- Joins a pneumatic piston to a gripper jaw. It pushes with up to 344 N and pulls with 308 N.
- Datum: the piston's shoulder, z = 0, with the jaw toward +z.
- Piston: an 8 mm pilot bore from z 0 to 2.3, and an M5 thread from z 0 down to −8.4, open at the far end.
- Two O-rings in a fixed cap seal on the rod. They suit an 8 mm rod, measure 7.5 mm inside when fitted, and the rod's jaw end is pushed through them.
- Jaw: a slot 10 x 6.4 mm and 4 mm deep, with its floor at z 44.5. An M4 screw comes 8 mm through the floor.
- The rod must be able to shift sideways in the slot until that screw is tight, and must not turn with it.
- Dry air, 5 to 70 °C. 1,000 a year.

Sealing decides the surface and assembly decides the ends. The rod is turned from 303 stainless, which cuts well and does not rust under the seals, and is ground to 7.98 mm.

The jaw end has two flats, 6 mm apart and 4.5 mm long. They stop it turning in the 6.4 mm slot and still leave side play. Their edges would cut the O-rings at full diameter, so the last 5 mm is thinned to 7.2 mm, below the seals' 7.5 mm. A 1.1 mm cone then opens the seals gently. The M4 thread is 10 mm deep for the 8 mm of screw.

At the piston end the ground diameter enters the pilot and centres the rod. The M5 stud is 8.1 mm long and ends 0.3 mm inside the piston's face. Its thinnest section is the 3.8 mm thread relief, where the pull makes 308 / 11.3 = 27 MPa.

CAD program (FreeCAD, mm):

```python
"""Piston rod. Along +Z from the piston's shoulder; the M5 stud points to -Z."""

import FreeCAD as App
import Part
from FreeCAD import Vector
from math import radians, tan

PITCH = {3: 0.5, 4: 0.7, 5: 0.8}  # ISO coarse threads
DRILL_POINT = 140
LEAD = 0.3  # lead-in at bores and spigots
SCREW = 5
BODY_L = 76.2
PLATE_T = 8.5
JAW_GAP = 1.9
BODY_END = BODY_L / 2
PLATE_END = BODY_END + PLATE_T
JAW_X = PLATE_END + JAW_GAP
ROD_D = 8
ROD_GROUND = ROD_D - 0.02  # f7; it also centres the piston
PISTON_X = 0.7  # inner face with the jaw closed
PISTON_LAND, PISTON_HUB_L, PISTON_PILOT_L = 0.8, 3.2, 2.3
PISTON_GROOVE_W = 2.5
BAND_W = 2.5
BAND_GROOVE_W = BAND_W + 0.1
BAND_Z = 2 * PISTON_LAND + PISTON_GROOVE_W  # where its groove starts
PISTON_HEAD_L = BAND_Z + BAND_GROOVE_W + PISTON_LAND
PISTON_L = PISTON_HEAD_L + PISTON_HUB_L
ROD_X = PISTON_X + PISTON_L - PISTON_PILOT_L
ROD_SLOT_DEPTH = 5.1
ROD_L = JAW_X + ROD_SLOT_DEPTH - ROD_X
ROD_END_D, ROD_END_L = 7.2, 5  # thinner than the fitted rod seals' bore of 7.5, so that the flats pass them untouched
ROD_FLATS, ROD_FLATS_L = 6, 4.5
ROD_LEAD_L = 1.1  # 20 degree cone that opens the rod seals
ROD_RELIEF_D, ROD_RELIEF_W, STUD_CHAMFER = 3.8, 1.5, 0.6
ROD_STUD_L = PISTON_L - PISTON_PILOT_L - LEAD  # ends inside the piston
ROD_SCREW, ROD_THREAD = 4, 10


def point_length(d):
    return d / 2 / tan(radians(DRILL_POINT / 2))


def tap_drill(size):
    return size - PITCH[size]


def drilled_depth(size, thread):
    """A blind thread's pilot runs three pitches past it."""
    return thread + 3 * PITCH[size]


drill_d = tap_drill(ROD_SCREW)
drill_z = ROD_L - drilled_depth(ROD_SCREW, ROD_THREAD)

# Half section as (radius, z), from the stud's end up the outside and down the tapped hole
profile = [
    (0, -ROD_STUD_L),
    (SCREW / 2 - STUD_CHAMFER, -ROD_STUD_L),
    (SCREW / 2, -ROD_STUD_L + STUD_CHAMFER),
    (SCREW / 2, -ROD_RELIEF_W),
    (ROD_RELIEF_D / 2, -ROD_RELIEF_W),
    (ROD_RELIEF_D / 2, 0),
    (ROD_GROUND / 2 - LEAD, 0),
    (ROD_GROUND / 2, LEAD),
    (ROD_GROUND / 2, ROD_L - ROD_END_L - ROD_LEAD_L),
    (ROD_END_D / 2, ROD_L - ROD_END_L),
    (ROD_END_D / 2, ROD_L - LEAD),
    (ROD_END_D / 2 - LEAD, ROD_L),
    (ROD_SCREW / 2 + LEAD, ROD_L),
    (ROD_SCREW / 2, ROD_L - LEAD),
    (ROD_SCREW / 2, ROD_L - ROD_THREAD),
    (drill_d / 2, ROD_L - ROD_THREAD),
    (drill_d / 2, drill_z),
    (0, drill_z - point_length(drill_d)),
]
points = [Vector(0, r, z) for r, z in profile]
section = Part.Face(Part.makePolygon(points + points[:1]))
rod = section.revolve(Vector(0, 0, 0), Vector(0, 0, 1), 360)

# Wrench flats
flats = [
    Part.makeBox(ROD_D, ROD_D, ROD_FLATS_L, Vector(-ROD_D / 2, y, ROD_L - ROD_FLATS_L))
    for y in (-ROD_FLATS / 2 - ROD_D, ROD_FLATS / 2)
]
for flat in flats:
    rod = rod.cut(flat)

result = rod
Part.show(result)
```
